Inside a guide on the finger, this small carrier passes the push from the knuckle's pair of driven blades to the next pair, and ends their travel. Both pairs are 0.2 mm thick and 3.3 mm wide, and lie on 20° slopes either side of a ridge. They meet end to end, with 5 mm of each to be bonded and a 1.5 mm hole on the blade's middle line 2.5 mm from each end, 1.95 mm down the slope. Loose leaves slide directly over them. The guide's way is 5.3 mm wide, with its floor 5 mm below the ridge; 13.7 mm from the carrier's rear end at rest (12.6 on the little finger), the floor steps up to 3.7 mm below it. Travel must stop there after 10.7 mm (9.6 on the little finger), under 50 N. With one on each of four fingers, 120 are needed a year.

Two seats of 5 mm make the body 10 mm long, and the 5.3 mm way leaves room for a width of 4.8. Its top follows the 20° slopes, 0.05 mm low for the glue.

Four pegs, 1.3 mm in diameter, place the blades. They end flush with the steel, so that the leaves slide over them. Each blade has about 9.5 mm² of bond, and its 25 N share gives 2.6 MPa, which epoxy carries.

A lug across the first 3 mm reaches 4.75 mm below the ridge and meets the floor's step after 13.7 − 3 = 10.7 mm, or 9.6 mm on the little finger. It overlaps the step by 1.05 mm. With the load 1.9 mm below the lug's root, 50 N bends it at 50 × 1.9 / 7.2 = 13 MPa, which PA12 stands. The rest of the body is only 2.3 mm deep and passes well over the step.

Sintering forms pegs and lug in one piece, and the nylon runs dry. The front edges are chamfered by 0.4 mm.

CAD program (CadQuery, mm):

```python
"""Proximal link slider. Its rear end lies at x = 0, and the ridge at z = 8."""

import math
import cadquery as cq

BOND = 0.05  # glue line under a blade
BLADE_T = 0.2
VEE = 20
RIDGE = 8
DRIVEN_U = 1.95
DRIVEN_SEAT = 5
SLIDER_W, PEG_D, LINK_L, LINK_LUG_L = 4.8, 1.3, 2 * DRIVEN_SEAT, 3
LINK_DEPTHS = (4.75, 3.45, 2.3)  # under the ridge: lug of the proximal slider, lug of the distal one, body of both


def sin(degrees):
    return math.sin(math.radians(degrees))


def cos(degrees):
    return math.cos(math.radians(degrees))


def tan(degrees):
    return math.tan(math.radians(degrees))


def slope(side):
    """A workplane on the left (1) or right (-1) slope of the V."""
    return cq.Workplane(cq.Plane(origin=(0, 0, RIDGE), xDir=(1, 0, 0), normal=(0, side * sin(VEE), cos(VEE))))


def slider_head(length, floor, rise=-BOND, pegs=()):
    """A V-shaped seat for the driven blades, with the pegs that place them; these end flush, so that the top blades slide over them."""
    half, ridge = SLIDER_W / 2, RIDGE + rise / cos(VEE)
    eaves = ridge - half * tan(VEE)
    head = (
        cq.Workplane("YZ")
        .polyline([(half, floor), (half, eaves), (0, ridge), (-half, eaves), (-half, floor)])
        .close()
        .extrude(length)
    )
    for side in (1, -1):
        head = head.union(
            slope(side)
            .workplane(offset=-0.5)
            .pushPoints([(x, side * DRIVEN_U) for x in pegs])
            .circle(PEG_D / 2)
            .extrude(0.5 + BLADE_T)
        )
    return head


def make_link_slider(k):
    """Joins the driven blades of two joints inside a guide; its lug ends their travel"""
    pegs = (LINK_L / 2 - DRIVEN_SEAT / 2, LINK_L / 2 + DRIVEN_SEAT / 2)
    lug = (
        cq.Workplane("XY", origin=(0, 0, RIDGE - LINK_DEPTHS[k]))
        .box(LINK_LUG_L, SLIDER_W, LINK_DEPTHS[k] - LINK_DEPTHS[-1], centered=(False, True, False))
    )
    return (
        slider_head(LINK_L, RIDGE - LINK_DEPTHS[-1], pegs=pegs)
        .union(lug)
        .faces(">X")
        .edges("not >Z")
        .chamfer(0.4)
    )


result = make_link_slider(0)
```
